On a 2.00 mm motor shaft, this insulating body carries three copper commutator segments and holds them at a fixed angle to the rotor's core. Heights are from the risers' core-side face, plus toward the core: the segments, 0.3 mm thick on a 3.8 mm inner diameter, run to -4.9 mm, and each has a 1.3 mm wide riser bent outward at 0 and, on both sides of it, toes reaching +0.4 mm; a 1 mm long clamping ring of 4.37 mm bore needs a stop at -0.55 mm; a thrust washer runs at -5.1 mm; the core's 3.6 mm sleeve ends at +1.3 mm with three notches, 0.9 mm wide and 1.1 mm deep, midway between the risers; and the coils start at +1.2 mm outside 3 mm radius. The wire pulls the risers toward the core, they are soldered in place, and the yearly number is 200,000.

Soldering heat runs down the risers into this part, so it is moulded in glass-filled PPS. The bore is reamed afterwards to 1.98 mm, 0.02 mm tight on the shaft, so that the segments run true; its mouth opens to 2.3 mm as a lead-in.

The barrel is 3.8 mm across and reaches down 5.1 mm to the thrust washer. Above it a 5.7 mm flange, 1 mm thick, stays under the coils. A groove 0.5 mm deep in the flange takes the segments' toes and stops them lifting before the ring is on. A collar outside the groove hangs down 0.55 mm as the ring's stop, with 1.4 mm openings for the risers.

Ribs as wide as the risers run out to 4.4 mm radius and back them against the wire's pull. Three lugs, 0.8 mm wide, enter the sleeve's notches and time the commutator to the core. They leave 0.3 mm endwise, so scatter in the core's length doesn't shift the hub.

The part in OpenSCAD (millimetres):

```openscad
// Commutator hub. The flange stands on z = 0 and the barrel hangs below; lugs key it to the core's sleeve, and the collar's openings key the risers to it.

$fn = 96;
eps = 0.01;

ROTOR_PLAY = 0.3;
CAN_L = 30.8;
CAN_T = 0.8;
STAKE_L = 0.6;
COVER_Z = -CAN_L + STAKE_L;
HOLDER_Z = COVER_Z + CAN_T;
SHAFT_D = 2;
HUB_BORE = SHAFT_D - 0.02;  // reamed H7, and tight on the h6 shaft over both bands
MOTOR_FLANGE_T = 0.4;
WASHER_T = 0.3;
SLOTS = 3;
SLEEVE_D = 3.6;
LUG_W = 0.8;
LUG_H = 0.8;
KEY_GAP = 0.1;
COMMUTATOR_D = 4.4;
SEGMENT_T = 0.3;
TOE_L = 0.4;
RISER_W = 1.3;
RISER_BEND_R = 0.25;
RISER_Z = -23.3;
RISER_KNEE = SEGMENT_T + RISER_BEND_R;
HUB_D = COMMUTATOR_D - 2 * SEGMENT_T;
HUB_FLANGE_D = 5.7;
HUB_FLANGE_T = 1;
HUB_RIB_R = 4.4;
HUB_MOUTH = 2.3;
STACK_GAP = 0.3;  // between the flange and the core's sleeve; takes up the scatter in the core's length
REAR_WASHER_Z = HOLDER_Z + MOTOR_FLANGE_T + ROTOR_PLAY;
HUB_TAIL = RISER_Z - REAR_WASHER_Z - WASHER_T;
TAIL_CHAMFER = 0.2;
MOUTH_CHAMFER = (HUB_MOUTH - HUB_BORE) / 2;

// Radial bars from the axis, one at each riser
module riser_bars(length, width) {
    for (i = [0 : SLOTS - 1])
        rotate(180 / SLOTS + i * 360 / SLOTS)
            translate([0, -width / 2])
                square([length, width]);
}

// A ring, open at the risers
module open_ring(outer_d, inner_d) {
    difference() {
        circle(d = outer_d);
        circle(d = inner_d);
        riser_bars(HUB_FLANGE_D, RISER_W + KEY_GAP);
    }
}

module flange() {
    linear_extrude(HUB_FLANGE_T) {
        circle(d = HUB_FLANGE_D);
        riser_bars(HUB_RIB_R, RISER_W);  // backs the riser against the wire's pull
    }
}

module barrel() {
    translate([0, 0, -HUB_TAIL]) {
        cylinder(h = TAIL_CHAMFER, d1 = HUB_D - 2 * TAIL_CHAMFER, d2 = HUB_D);
        translate([0, 0, TAIL_CHAMFER])
            cylinder(h = HUB_TAIL - TAIL_CHAMFER + eps, d = HUB_D);
    }
}

module lugs() {
    for (i = [0 : SLOTS - 1])
        rotate(i * 360 / SLOTS)
            translate([SLEEVE_D / 2 - KEY_GAP - 0.5, -LUG_W / 2, HUB_FLANGE_T - eps])
                cube([1, LUG_W, STACK_GAP + LUG_H + eps]);
}

module bore() {
    translate([0, 0, -HUB_TAIL - 1])
        cylinder(h = HUB_TAIL + HUB_FLANGE_T + 2, d = HUB_BORE);
    translate([0, 0, HUB_FLANGE_T - MOUTH_CHAMFER])
        cylinder(h = MOUTH_CHAMFER + eps, r1 = HUB_BORE / 2, r2 = HUB_MOUTH / 2 + eps);
}

difference() {
    union() {
        flange();
        barrel();
        // A collar, open at the risers, is the ring's stop; the groove inside it takes the segments' toes
        translate([0, 0, -RISER_KNEE])
            linear_extrude(RISER_KNEE + eps)
                open_ring(HUB_FLANGE_D, COMMUTATOR_D);
        lugs();
    }
    translate([0, 0, -eps])
        linear_extrude(TOE_L + KEY_GAP + eps)
            open_ring(COMMUTATOR_D, HUB_D);
    bore();
}
```
